Our pool robot drives both tracks with one motor, so it needs a passive foot to turn on. Driving forward, the foot trails on the floor. In reverse the floor must roll it under its pivot, where it lifts the right track by at least 3 mm and stays put.

Datum: the pivot, a fixed boss 57 mm over the floor, 8.6 mm across at its root and tapering 0.6° a side. Hull and side plate shut it in, 20 mm apart. Below the pivot only the 9 mm next to the hull is free; the track runs beyond.

Stop pegs of 4 mm stand on the hull at 24.8 mm forward and 29.9 mm down, and at 32.9 mm rearward and 20.6 mm down. A rubber shoe clips over the foot's lower edge and adds 2.5 mm.

Ashore it may carry half the robot, 27 N. It works in chlorinated water, sand included. 40,000 a year.

The foot works like a cam. With the shoe on, its sole is an arc of 42 mm radius whose centre lies 18.5 mm from the pivot. Trailing, the centre hangs 36° behind the vertical and the sole just touches the floor. Under the pivot the reach is 60.5 mm, a lift of 3.5 mm. The front stop lets it go 3° further, so the load holds it there.

To roll in, it needs a friction of 10.8 / 57 = 0.19, which a rubber shoe should find on wet tile.

Acetal runs on the plastic boss without grease and doesn't swell. The bore has 0.3 mm of play, and the 13 mm hub is 19.4 mm long, which keeps the foot upright in its 20 mm gap.

Below the hub there is only a 3 mm plate, to stay clear of the track. Its straight edges meet the pegs. A bead 4.5 mm wide along the curved rim holds the shoe. The mould parts in the plate's middle.

The part in build123d (millimetres):

```python
"""Turning foot, drawn trailing, where it stands in the robot: x runs across, y rearward, z up from the floor.
The pivot's axis lies at y = 58, z = 57, and the hull's face at x = -92."""

import math
from build123d import *

WALL = 3
RIB_DRAFT = 0.6
PLAY = 0.3
SIDES = (-1, 1)
BOW = None  # a corner whose blend takes the whole of both sides
PLATE_SCREWS = [(58, 57), (-62, 57)]
PLATE_SEAT_X = 112
FOOT_PIVOT, FOOT_X, FOOT_HUB = PLATE_SCREWS[0], 96.3, 13
SOLE_R, SOLE_THROW, SOLE_TURN, SOLE_HALF = 42, 18.5, 17, 17  # the sole's centre lies so far from the pivot; its middle looks so far rearward
FOOT_EDGES = (281, 306)  # as seen from the pivot
FOOT_TRAIL = math.degrees(math.acos((FOOT_PIVOT[1] - SOLE_R) / SOLE_THROW))


def step(start, distance, angle):
    return start[0] + distance * math.cos(math.radians(angle)), start[1] + distance * math.sin(math.radians(angle))


SIDE_OUT = 92
MEDIUM = (2.8, 8, 4)


def tan(angle):
    return math.tan(math.radians(angle))


def contour(corners, at, grow=0.0, soft=False):
    """A closed outline through corners (u, v, how far its rounding reaches along each side), each side moved out by grow.
    at(u, v) puts it in space. Roundings are arcs; soft ones and BOW corners are parabolas."""
    points, reach = [Vector(*c[:2]) for c in corners], [c[2] if len(c) > 2 else 0 for c in corners]
    count = len(points)
    way = math.copysign(1, sum(points[i - 1].cross(points[i]).Z for i in range(count)))
    normals = [(points[i] - points[i - 1]).normalized().cross(Vector(0, 0, way)) for i in range(count)]
    turns = list(zip(normals, normals[1:] + normals[:1]))
    points = [p + (a + b) * (grow / (1 + a.dot(b))) for p, (a, b) in zip(points, turns)]
    if not soft:
        reach = [r and max(r + grow * way * a.cross(b).Z / (1 + a.dot(b)), r / 5) for r, (a, b) in zip(reach, turns)]

    def leave(i, j):
        side = points[j % count] - points[i]
        return points[i] + side.normalized() * (side.length - reach[j % count] if reach[i] is BOW else reach[i])

    edges = []
    for i in range(count):
        before, corner, after, following = (at(p.X, p.Y) for p in (leave(i, i - 1), points[i], leave(i, i + 1), leave((i + 1) % count, i)))
        if reach[i] != 0:
            edges.append(Edge.make_bezier(before, corner, after) if soft or reach[i] is BOW else Edge.make_tangent_arc(before, corner - before, after))
        if (following - after).length > 1e-6:
            edges.append(Edge.make_line(after, following))
    return Wire(edges)


def ruled(*wires):
    """A solid with straight sides from each outline to the next: planes and cones wherever the edges allow."""
    faces = [Face(wires[0]), Face(wires[-1])]
    for lower, upper in zip(wires, wires[1:]):
        for a, b in zip(lower.edges(), upper.edges()):
            p, q, r, s = a @ 0, a @ 1, b @ 1, b @ 0
            if a.geom_type == b.geom_type == GeomType.LINE and abs((q - p).cross(s - p).normalized().dot(r - p)) < 1e-7:
                faces.append(Face(Wire.make_polygon([p, q, r, s])))
            elif a.geom_type == b.geom_type == GeomType.CIRCLE and (b.arc_center - a.arc_center).cross(a.normal()).length + (a % 0 - b % 0).length + (a % 1 - b % 1).length < 1e-6:
                faces.append(Face.revolve(Edge.make_line(p, s), math.degrees(a.length / a.radius), Axis(a.arc_center, (p - a.arc_center).cross(a % 0))))
            else:
                faces.append(Face.make_surface_from_curves(a, b))
    return Solid(Shell(faces)).fix()


def across(corners, x0, x1, grow=0.0, draft=0.0):
    """A side outline (y, z) drawn from x0 to x1, narrowing by its draft."""
    start = contour(corners, lambda y, z: Vector(x0, y, z), grow)
    if not draft:
        return Solid.extrude(Face(start), (x1 - x0, 0, 0))
    return ruled(start, contour(corners, lambda y, z: Vector(x1, y, z), grow - abs(x1 - x0) * tan(draft)))


def stacked(rows):
    """A solid through plan outlines: rows of (z, corners, grow)."""
    return ruled(*[contour(corners, lambda x, y: Vector(x, y, z), grow) for z, corners, grow in rows])


def upright(corners, z0, z1, grow=0.0, draft=0.0):
    """A plan outline (x, y) drawn from z0 to z1."""
    if not draft:
        return Solid.extrude(Face(contour(corners, lambda x, y: Vector(x, y, z0), grow)), (0, 0, z1 - z0))
    return stacked([(z0, corners, grow), (z1, corners, grow - abs(z1 - z0) * tan(draft))])


def oblong(u0, u1, v0, v1, reach=0):
    return [(u0, v0, reach), (u1, v0, reach), (u1, v1, reach), (u0, v1, reach)]


def peg(start, way, length, d, draft=0.0):
    """A round boss or hole from start, d across there and narrowing by its draft."""
    plane = Plane(start, z_dir=way)
    return Solid.make_cone(d / 2, d / 2 - length * tan(draft), length, plane) if draft else Solid.make_cylinder(d / 2, length, plane)


def turned(profile, plane=Plane.XY):
    """A profile (radius, height) turned about the plane's normal."""
    return Solid.revolve(Face(contour(profile, lambda r, h: plane.from_local_coords((r, 0, h)))), 360, Axis(plane.origin, plane.z_dir))


UP = (0, 0, 1)
OUT = (1, 0, 0)
IN = (-1, 0, 0)
SOLE = Location((-FOOT_X, *step(FOOT_PIVOT, SOLE_THROW, 270 + FOOT_TRAIL)), (SOLE_TURN, 0, 0))


def sole(inner, outer, width, half):
    """A length of ring about the sole's centre."""
    ring = turned([(inner, -width / 2), (outer, -width / 2), (outer, width / 2), (inner, width / 2)], Plane((0, 0, 0), UP, OUT))
    return ring & upright(oblong(-9, 9, -half, half), -50, 0)


def foot_rim():
    """The foot's edge, with the bead that the shoe snaps over."""
    return sole(SOLE_R - 9, SOLE_R - 3, WALL, SOLE_HALF) + sole(SOLE_R - 4.5, SOLE_R - 2.5, WALL + 1.5, SOLE_HALF)


pivot = (-FOOT_X, *FOOT_PIVOT)
front, rear = ([step(step(FOOT_PIVOT, FOOT_HUB / 2 - 0.5, edge + s * 90), reach, edge) for reach in (0, 70)] for edge, s in zip(FOOT_EDGES, SIDES))
with BuildPart() as foot:
    add(across([*front, *rear[::-1]], -FOOT_X - WALL / 2, -FOOT_X + WALL / 2))
    add(SOLE * (peg((-5, 0, 0), OUT, 10, 2 * SOLE_R - 8) & upright(oblong(-9, 9, -SOLE_HALF, SOLE_HALF), -50, 50)), mode=Mode.INTERSECT)
    add(SOLE * foot_rim())
    add([peg(pivot, OUT, FOOT_X - SIDE_OUT - PLAY, FOOT_HUB, RIB_DRAFT), peg(pivot, IN, PLATE_SEAT_X - PLAY - FOOT_X, FOOT_HUB, RIB_DRAFT)])
    add(peg((-SIDE_OUT, *FOOT_PIVOT), IN, 21, MEDIUM[1] + 0.6 + PLAY, RIB_DRAFT), mode=Mode.SUBTRACT)

result = foot.part
```
